Eight M4 screws of class 12.9 hold a robot's forearm reducer to a 6 mm wall of cast aluminium. Each pulls with about 6 kN, more than the casting bears under a bare screw head. Design what goes between heads and wall.

Measured from the reducer's axis: the screws lie on a 52 mm circle, the first at 22.5°. Their heads are 7 mm across. A 4 mm dowel sits at 26 mm radius, at 0°, flush with the wall; a puller must be able to draw it out. The wall has a machined seat 64 mm across round a 40 mm hole, which a pulley passes.

The joint carries 60 N m at peak, reversing with every move. It is dry inside. One per robot, 3,000 a year.

Under a bare head the pressure would be 6,000 N on 22.6 mm², or 265 MPa, which would sink into cast aluminium and lose the preload. One hard ring for all eight screws spreads it, and cannot be left out at a single screw as a loose washer can.

- It is laser-cut from hardened spring-steel strip, so it needs no heat treatment after, then blackened.
- At 63 mm outside and 41 mm inside it fills the machined seat and stays clear of the hole.
- That gives about 200 mm² for each screw, or some 30 MPa on average.
- It is 2 mm thick, so it does not dish between the screws' clearance holes of 4.5 mm.
- A ninth hole, also 4.5 mm, lets the dowel be drawn out through the ring.

CAD program (CadQuery, mm):

```python
"""Thrust ring 20."""

import cadquery as cq

# the forearm reducer; its bearing takes 187 N m of tilt, and the drive of the robot's elbow joint at peak gives 145
out_pcd, out_n, out_m = 52, 8, 4
pin = 4
clear = 4.5


def thrust_ring():
    """One hard washer for all screws of a reducer's output; it spreads their load on the casting"""
    r, land = out_pcd / 2, 1.5 * out_m - 0.5
    t = 2 if out_m > 3 else 1
    return (
        cq.Workplane("XY")
        .circle(r + land)
        .circle(r - land)
        .extrude(t)
        .faces(">Z")
        .workplane(origin=(0, 0, 0))
        .polarArray(r, 180 / out_n, 360, out_n)
        .hole(clear)
        .pushPoints([(r, 0)])
        .hole(pin + 0.5)
    )


result = thrust_ring()
```
